For transport, the mast of a wrapping robot folds forward by 90° between two fixed posts. Each side needs a pivot piece. Starting from the mast's outer face, outward:

- a shim, nominally 1.52 mm thick but picked at assembly to fill the gap between mast and post, with a 21 mm hole;
- the post, 7.94 mm thick, with a reamed 20 mm hole;
- an M10 button-head screw, which comes from outside and goes into a nut in the mast's wall.

The screw must be fully tight while the mast still turns freely, and the post must not slip off sideways. With the folded mast resting on its stops, each pivot carries about 4.5 kN across its axis. It turns only a few times a year, dry and indoors. The shop needs 1200 pieces yearly.

The screw has to clamp something other than the post, so I make a flanged bush that stands on the mast's wall. Shim and post together are 9.46 mm; the bush's body is 10.26 mm long. At these nominal sizes, 0.8 mm is left over as play when the screw is tight. The picked shim needs it: one of 1.9 mm brings shim and post to 9.84 mm, which leaves 0.42 mm. With only 0.3 mm of play at nominal size, the body would be 9.76 mm long, 0.08 mm too short for that shim, and the screw would clamp the post.

The body is 19.95 mm in diameter and turns in the reamed 20 mm hole. At 4.5 kN the pressure on the post's edge is 4500/(19.95 × 7.94) = 28 MPa, harmless for a joint that moves so rarely. The flange, 25 mm across and 1.5 mm thick, overlaps the hole by 2.5 mm all round and holds the post in place. At 2 mm it would put the screw's head 0.5 mm further out, and the hood passes close by that head when it is lifted off. The bore is 10.5 mm for the M10 screw.

It is a simple lathe part in free-cutting steel: turned from bar, drilled, parted off and zinc plated.

CAD program (build123d, mm):

```python
"""Hinge bush. Its screw clamps it to the mast's wall, and it turns in the post."""

from build123d import *

T1 = 1.52
T8 = 7.94
PLAY = 0.05  # off a shaft that runs or slips in its hole
HINGE_D = 20
HINGE_FLANGE = (25, 1.5)
HINGE_PLAY = 0.8  # at nominal size; a picked shim of 1.9 mm takes 0.38 of it


def outline(corners, radius=0):
    """A polygon, with its corners rounded."""
    with BuildSketch(mode=Mode.PRIVATE) as sketch:
        with BuildLine():
            FilletPolyline(*corners, radius=radius, close=True) if radius else Polyline(*corners, close=True)
        make_face()
    return sketch.sketch if sketch.sketch.faces()[0].normal_at().Z > 0 else Sketch([-sketch.sketch.faces()[0]])


def steps(sections, edge=0.5):
    """The outside of a turned piece as (diameter, z) points, from sections (diameter, from, to), with its outer corners chamfered."""
    points = []
    for k, (d, z0, z1) in enumerate(sections):
        before = sections[k - 1][0] if k else 0
        after = sections[k + 1][0] if k + 1 < len(sections) else 0
        points += [(d - 2 * edge, z0), (d, z0 + edge)] if d - before > 3 * edge else [(d, z0)]
        points += [(d, z1 - edge), (d - 2 * edge, z1)] if d - after > 3 * edge else [(d, z1)]
    return points


def turned(outside, inside=()):
    """Revolves the section between two rising lists of (diameter, z) points about z."""
    inside = list(inside)
    if not inside or inside[0][1] > outside[0][1]:
        inside = [(0, outside[0][1]), *inside]
    if inside[-1][1] < outside[-1][1]:
        inside.append((0, outside[-1][1]))
    with BuildPart() as piece:
        with BuildSketch(Plane.XZ):
            add(outline([(d / 2, z) for d, z in [*outside, *inside[::-1]]]))
        revolve(axis=Axis.Z)
    return piece.part


HINGE_LENGTH = T1 + T8 + HINGE_PLAY

flange, t = HINGE_FLANGE

result = turned(steps([(HINGE_D - PLAY, 0, HINGE_LENGTH), (flange, HINGE_LENGTH, HINGE_LENGTH + t)], 0.3), [(10.5, 0), (10.5, HINGE_LENGTH + t)])
```
